Cables pass a robot's shoulder in a shallow tray on its left side, and this part closes the tray. The tray's rim is a rounded, slanting outline about 354 by 306 mm, with eight M5 threads just inside its edge and a foam gasket that ends up 1 mm thick. Taking the rim as datum, the cable bundle is 16 mm thick, runs with its middle up to 4 mm outside the rim, and needs some 10 mm more to move as the shoulder turns. The cover is the outermost thing at that height, so it gets knocked during transport and splashed with paint in use, and it must come off for cable work. Build rate: 1,500 a year.

The bundle reaches 12 mm past the rim and wants 10 more, so the cover is a shell with 25 mm of room inside and 31 mm deep overall. A356 sand cast over one core gives this slanting shape with its bosses in one piece. The 6 mm wall stands up to knocks.

The sides have 2° of draft, and the outer edge is rounded by 9 mm, so slings and scenery slide off.

Eight bosses, 32 mm across, stand inside at the screws. From outside a 22 mm pocket sinks into each, down to a seat 8 mm above the seam. Short M5 screws are then enough, their heads lie well below the outer face, and the bosses aren't thick lumps that would shrink in casting. But the screws stand only 8 to 10 mm from the edge, so each pocket also breaks out through the side of the cover. A round pocket alone would do so in a gap 12 mm wide or more, between thin edges of about 27 to 41° that catch slings. So each pocket has a mouth 20 mm wide, cut square to the side, or to both sides at a tight corner. The edges are then nearly square, and are ground blunt before painting, so that slings still slide off; the model still has them sharp.

Only the seam is milled flat, for the gasket, and the eight 5.5 mm holes are drilled. Apart from the pockets' blunted edges, the rest stays as cast and is painted.

The model, in FreeCAD:

```python
"""Duct cover, in the robot's axes: x forward, y to the left and outward, z up.

The seam is drawn on the tray's rim, at y = 290; the gasket sets the cover 1 mm further out.
"""

import math

import FreeCAD as App
import Part
from FreeCAD import Vector

CLEARANCE = {5: 5.5}
DRAFT = 2


def inset(corners, by):
    """An anticlockwise outline, moved inward."""
    moved = []
    for before, here, after in zip([corners[-1], *corners], corners, [*corners[1:], corners[0]]):
        a = Vector(here[0] - before[0], here[1] - before[1], 0).normalize()
        b = Vector(after[0] - here[0], after[1] - here[1], 0).normalize()
        shift = Vector(-a.y - b.y, a.x + b.x, 0) * (by / (1 + a.dot(b)))
        radius = [max(r - math.copysign(1, a.cross(b).z) * by, 3) for r in here[2:] if r]
        moved.append((here[0] + shift.x, here[1] + shift.y, *radius))
    return moved


def sketch(level, corners):
    """A wire across y through corners (x, z) or (x, z, radius)."""
    spots = [Vector(corner[0], level, corner[1]) for corner in corners]
    bends = []
    for before, here, after, corner in zip([spots[-1], *spots], spots, [*spots[1:], spots[0]], corners):
        radius = corner[2] if len(corner) > 2 else 0
        a, b = (before - here).normalize(), (after - here).normalize()
        half = a.getAngle(b) / 2
        if radius:
            leg, sag = radius / math.tan(half), radius / math.sin(half) - radius
            bends.append([here + a * leg, here + (a + b).normalize() * sag, here + b * leg])
        else:
            bends.append([here])
    edges = []
    for bend, following in zip(bends, [*bends[1:], bends[0]]):
        if len(bend) == 3:
            edges.append(Part.Arc(*bend).toShape())
        if (following[0] - bend[-1]).Length > 1e-6:
            edges.append(Part.makeLine(bend[-1], following[0]))
    return Part.Wire(edges)


def prism(corners, start, end, draft, edge=0):
    """An outline extruded along y, which narrows by a draft angle and may be rounded at its end."""
    last = inset(corners, abs(end - start) * math.tan(math.radians(draft)))
    solid = Part.makeLoft([sketch(start, corners), sketch(end, last)], True, True)
    if edge:
        solid = solid.makeFillet(edge, [e for e in solid.Edges if abs(e.CenterOfMass.y - end) < 1e-4])
    return solid


def boss(d, root, tip, at, angle):
    """A cast boss or pocket that narrows to d at its tip, with its seam at an angle from x toward z."""
    height = root - tip
    cone = Part.makeCone(d / 2, d / 2 + height * math.tan(math.radians(DRAFT)), height)
    turn = App.Rotation(Vector(0, 1, 0), -angle) * App.Rotation(Vector(1, 0, 0), -90)
    cone.Placement = App.Placement(Vector(at[0], tip, at[1]), turn)
    return cone


DUCT_PLAN = [(-130, 345, 14), (0, 333, 20), (228, 535, 45), (208, 634, 45), (126, 642, 45), (-22, 472, 30), (-130, 434, 14)]
DUCT_SEAM, DUCT_OUTSIDE, DUCT_WALL, DUCT_SCREW_SEAT = 290, 321, 6, 298
DUCT_COVER_SCREWS = [(-120, 354), (-120, 427), (-2, 343), (110, 442), (190, 513), (203, 606), (106, 606), (20, 507)]
# Each screw's pocket opens square to the sides it breaks through, in degrees from x toward z; the edges are ground blunt before painting.
MOUTH_W, DUCT_COVER_MOUTHS = 20, [(180, 265), (109, 180), (265, 312), (312,), (312,), (23,), (139,), (139,)]


def screw_bosses(d, root, tip):
    """A boss or pocket at each screw, its seam on the side where the pocket opens."""
    return [boss(d, root, tip, at, angles[0]) for at, angles in zip(DUCT_COVER_SCREWS, DUCT_COVER_MOUTHS)]


def duct_room():
    room = prism(inset(DUCT_PLAN, DUCT_WALL), DUCT_SEAM, DUCT_OUTSIDE - DUCT_WALL, DRAFT, edge=4)
    return room.cut(screw_bosses(32, DUCT_OUTSIDE, DUCT_SEAM))


def pocket_mouth(at, angle):
    """The outline of a pocket's mouth, from its screw to beyond the cover's side."""
    c, s, half = math.cos(math.radians(angle)), math.sin(math.radians(angle)), MOUTH_W / 2
    return [(at[0] + u * c - v * s, at[1] + u * s + v * c) for u, v in ((0, -half), (20, -half), (20, half), (0, half))]


def duct_cover_casting():
    cover = prism(DUCT_PLAN, DUCT_SEAM, DUCT_OUTSIDE, DRAFT, edge=9)
    cover = cover.cut(duct_room())
    cover = cover.cut(screw_bosses(22, DUCT_OUTSIDE + 1, DUCT_SCREW_SEAT))
    cover = cover.cut([prism(pocket_mouth(at, angle), DUCT_SCREW_SEAT, DUCT_OUTSIDE + 1, -DRAFT)
                       for at, angles in zip(DUCT_COVER_SCREWS, DUCT_COVER_MOUTHS) for angle in angles])
    return cover.removeSplitter()


casting = duct_cover_casting()
holes = [Part.makeCylinder(CLEARANCE[5] / 2, DUCT_SCREW_SEAT - DUCT_SEAM, Vector(x, DUCT_SEAM, z), Vector(0, 1, 0))
         for x, z in DUCT_COVER_SCREWS]

result = casting.cut(holes)
Part.show(result)
```
